- Upright panel between the open middle bay and the right-hand cupboard of a TV cabinet. It holds up the middle of the top.
- Datum: case front plane, upper face of the floor panel, bay-side face. Sizes in mm.
- Top: underside 480 up. A trim board hangs 15 below it, back to 51.
- Thin rear panel: screwed on at 465 back.
- Bay stile: 25 × 30 pine, flush at the front, screwed to the bay-side face.
- Angled rear panel: meets the cupboard-side face at its rear end and is screwed there.
- Shelf pins, 5 mm with 7.5 in the wood: bay side 69 and 421 back, cupboard side 50 and 405 back; all 222.5 up, with positions 32 above and below.
- Load: up to 400 N from the top.
- The floor joint is made from below and the top joint from the bay, with a screwdriver.
- The front edge shows. Dark-walnut look.
- 10,000 a year, for indoor use.

The top's load goes straight down this panel, and 15 mm MDF faced with walnut paper carries it easily. The trim board decides the outline: the front is 465 mm high and passes under the trim, while the rest rises 480 mm to bear on the top itself.

That notch means routing. The cutter leaves a 7 mm radius in the corner, so I set the notch's rear face at 58 mm and the curve starts just where the trim ends. The front edge is cut 1 mm short for an edge band.

Two cams and two dowels join the top, with the cam bores opening into the bay. Below, two dowels locate the panel and two screws come up into its edge. Pin holes are 9.5 mm deep, so a pair drilled opposite each other would meet inside 15 mm. The two faces' rows are therefore staggered by 19 and 16 mm.

CAD program (FreeCAD, mm):

```python
"""Divider right."""

import FreeCAD as App
import Part
from FreeCAD import Vector

HEIGHT = 559
BOARD = 15  # MDF, over its walnut paper
BAND = 1
OVERHANG = 35
REAR = 465  # depth of the case, whose front lies on y = 0
MOULD_INSET = 6
LOWER_RAIL_H, TOE = 40, 18
PAD_H = 6
STILE_D = 30
CAP_PITCH = 179
BACK_T, MOULD_W, NOTCH_R = 3, 80, 7
POCKET_WEB = 5  # wood under a pocket screw's head
CAM_D, CAM_DEPTH, CAM_REACH = 15, 12, 34  # 15 mm cam for a 34 mm bolt
BOLT_BORE = 8
DOWEL_D, DOWEL_L = 6, 30
SPARE = 1  # at the floor of a hole
BITE = 10
SCREWS = {"Case screw": (4, 40), "Trim screw": (3.5, 25), "Back screw": (3.5, 16)}
PILOT = {3.5: 2.5, 4: 2.8}
CLEAR = 0.5
PIN_D, PIN_DEPTH, PITCH, PIN_ROW = 5, 9.5, 32, (-1, 0, 1)  # shelf holes of System 32 size and pitch
DIVIDER_FIXINGS, DIVIDER_DOWELS = (101, 389), (133, 357)  # y
BACK_SCREWS_Z, POCKETS_Z = (-160, 0, 160), (-80, 80)  # from mid-height
BAY_PINS, JAMB_PINS = (69, 421), (50, 405)  # y, near the corners of each shelf
RAIL_Z = PAD_H + TOE
DECK = RAIL_Z + LOWER_RAIL_H
CEILING = HEIGHT - BOARD
SOFFIT = CEILING - BOARD
MID = (DECK + SOFFIT) / 2
SHELF_Z = MID - BOARD / 2
PIN_Z = SHELF_Z - PIN_D / 2
MOULD_Y = MOULD_INSET - OVERHANG


def bore(face, points, d, depth):
    origin, inward = face
    return [Part.makeCylinder(d / 2, depth, origin + p, inward) for p in points]


def pilot(face, points, screw, outside):
    """Pilot holes for screws whose heads bed at a distance outside the face."""
    d, length = SCREWS[screw]
    return bore(face, points, PILOT[d], length + CLEAR - outside)


notch, high, low = MOULD_Y + MOULD_W + NOTCH_R, CEILING - DECK, SOFFIT - DECK
middle, pin_z = MID - DECK, PIN_Z - DECK

outline = [(BAND, 0), (REAR, 0), (REAR, high), (notch, high), (notch, low), (BAND, low), (BAND, 0)]
profile = Part.makePolygon([Vector(0, y, z) for y, z in outline])
divider = Part.Face(profile).extrude(Vector(BOARD, 0, 0))
corner = Vector(BOARD / 2, notch, low)
inner_edge = min(divider.Edges, key=lambda e: e.CenterOfMass.distanceToPoint(corner))
divider = divider.makeFillet(NOTCH_R, [inner_edge])

# Each face has an origin and a direction into the board
bay_face = (Vector(0, 0, 0), Vector(1, 0, 0))
jamb_face = (Vector(BOARD, 0, 0), Vector(-1, 0, 0))
top_edge = (Vector(BOARD / 2, 0, high), Vector(0, 0, -1))
bottom_edge = (Vector(BOARD / 2, 0, 0), Vector(0, 0, 1))
rear_edge = (Vector(BOARD / 2, REAR, 0), Vector(0, -1, 0))

fixings = [Vector(0, y, 0) for y in DIVIDER_FIXINGS]
dowels = [Vector(0, y, 0) for y in DIVIDER_DOWELS]
dowel_depth = SPARE + DOWEL_L - BITE

# Cams, which open into the bay, and their bolts
holes = bore(bay_face, [Vector(0, y, high - CAM_REACH) for y in DIVIDER_FIXINGS], CAM_D, CAM_DEPTH)
holes += bore(top_edge, fixings, BOLT_BORE, CAM_REACH)

# Dowels
holes += bore(top_edge, dowels, DOWEL_D, dowel_depth)
holes += bore(bottom_edge, dowels, DOWEL_D, dowel_depth)

# Screws through the bottom, the bay stile and the centre back
holes += pilot(bottom_edge, fixings, "Case screw", BOARD)
holes += pilot(
    bay_face, [Vector(0, STILE_D / 2, middle + k * CAP_PITCH) for k in (-1, 0, 1)], "Trim screw", BOARD
)
holes += pilot(rear_edge, [Vector(0, 0, middle + z) for z in BACK_SCREWS_Z], "Back screw", BACK_T)

# Screws from the pockets of the angled back
d, length = SCREWS["Back screw"]
holes += bore(
    jamb_face,
    [Vector(0, REAR - BOARD / 2, middle + z) for z in POCKETS_Z],
    PILOT[d],
    length + CLEAR - POCKET_WEB,
)

# Shelf pins
holes += bore(bay_face, [Vector(0, y, pin_z + k * PITCH) for y in BAY_PINS for k in PIN_ROW], PIN_D, PIN_DEPTH)
holes += bore(jamb_face, [Vector(0, y, pin_z + k * PITCH) for y in JAMB_PINS for k in PIN_ROW], PIN_D, PIN_DEPTH)

for hole in holes:
    divider = divider.cut(hole)

result = divider
Part.show(result)
```
